We need 120,000 pistons a year for a twelve-channel pipette. Each runs in a 4 mm bore and hangs from a bar; take the bar's seat face as datum.

The bar's flange is 1.5 mm thick with a 3.1 mm notch, open to the front. Above the seat there is 2.1 mm of height, of which a spring finger needs 0.8 mm. It slides in from the front and presses down with about 1 N.

At the lower end goes a rubber cap that closes the end completely. It has a cavity 2.4 mm across and 1.1 mm long behind a 1.7 mm neck 1.2 mm long, and it adds 1.3 mm beyond the piston. At the lowest position, with the cylinder pushed fully up by a tip, the bore ends 34 mm below the datum; the seal should come close to that without touching. Down to 27.4 mm below the datum the piston passes through a 3.4 mm hole.

Drag is about 0.3 N. Length must hold through steaming at 121 °C.

The seal stops just short of the bore's end and the length must hold, so the material is PEI, which is stiff and stays stable in steam. At this number it is moulded.

The shaft is 32.5 mm long below the seat. With the cap's 1.3 mm that makes 33.8 mm, 0.2 mm short of the bore's end. It is 2.8 mm thick and floats 0.15 mm all round in the notch, so the piston can follow its bore.

The head is 5 mm across and 1.3 mm thick, which leaves the finger its 0.8 mm. Its upper edge is bevelled so that the finger rides up onto it.

A 2.4 mm bead and a 1.8 mm groove hold the cap, with a slight stretch at the neck. Behind it a 3.6 mm land backs the rubber and clears the bore by 0.2 mm.

The mould splits along the axis, so head, groove and bead need no slides. The parting line crosses the bead, which is acceptable because the closed cap covers it. The gate is at the head's rim.

The part in FreeCAD (millimetres):

```python
"""Piston. The origin is at its lower end, without the cap, and z points up; the bar's seat face is at z = 32.5."""

import FreeCAD as App
import Part
from FreeCAD import Vector

PISTON_L, PISTON_HEAD, BEAD_D, BEAD_L, GROOVE_D = 32.5, 1.3, 2.4, 1.1, 1.8
SEAL_L = 3.6
SEAL_FLOOR = 1.3


def turned(*points):
    """Revolves an outline of (radius, height) about z."""
    corners = [Vector(r, 0, z) for r, z in points]
    outline = Part.Face(Part.makePolygon(corners + corners[:1]))
    return outline.revolve(Vector(0, 0, 0), Vector(0, 0, 1), 360)


land, bead, groove, top = SEAL_L - SEAL_FLOOR, BEAD_D / 2, GROOVE_D / 2, PISTON_L + PISTON_HEAD
result = turned((0, 0), (bead - 0.45, 0), (bead, 0.7), (bead, BEAD_L), (groove, BEAD_L), (groove, land), (1.8, land), (1.8, land + 1), (1.4, land + 1.5),
                (1.4, PISTON_L), (2.5, PISTON_L), (2.5, top - 0.5), (1.5, top), (0, top))

Part.show(result)
```
